In a handheld shear, a blade rocks through 4.4°, 40 times a second, on this part. Measured from the middle of the head, the blade's hub with its shims fills the space to ±5 mm and has a 6 mm bore; hardened bushes, also with a 6 mm bore, sit from ±5 to ±14 mm, flush with the head's outer faces. The blade loads it with up to 3,000 N across its axis. Grit and a little oil reach it. Users must be able to take it out from the side with simple hand tools to change the blade, and it must not wander out in use. 2,000 are needed a year.

This pin is both a bearing and a beam. Each bush takes 1,500 N, which is only 53 MPa of shear in a 5.98 mm round. Bending decides: with the bush's reaction taken at its middle, 1,500 N × 7.3 mm over 21 mm³ is about 520 MPa. Hardened 100Cr6 bears that and resists wear, so the pin is turned, hardened and ground. The diameter leaves 0.02 mm in the 6 mm bores.

It is 35.8 mm long, so that it stands out on both sides. A groove 0.75 mm wide and 5 mm in diameter near each end takes a standard E-clip, with room for a 1.6 mm washer against the head. Both grooves lie outside the bushes, where there is no bending. With one clip off, the pin slides out. The ends have 0.4 mm chamfers to find the bores.

The model, in OpenSCAD:

```openscad
// Pivot pin.

$fn = 96;

CLIP_GROOVE = 0.75;
CHEEK = 14;
PIVOT_D = 6;
PIN_HALF = 17.9;
PIN_D = PIVOT_D - 0.02;
PIN_CLIP = CHEEK + 1.85;  // the clip lies behind a washer
PIN_GROOVE_D = 5;
CHAMFER = 0.4;
eps = 0.01;

module pin() {
    hull() {
        cylinder(h = 2 * PIN_HALF, d = PIN_D - 2 * CHAMFER, center = true);
        cylinder(h = 2 * (PIN_HALF - CHAMFER), d = PIN_D, center = true);
    }
}

module groove() {
    difference() {
        cylinder(h = CLIP_GROOVE, d = 10);
        translate([0, 0, -eps])
            cylinder(h = CLIP_GROOVE + 2 * eps, d = PIN_GROOVE_D);
    }
}

difference() {
    pin();
    for (z = [PIN_CLIP, -PIN_CLIP - CLIP_GROOVE])
        translate([0, 0, z])
            groove();
}
```
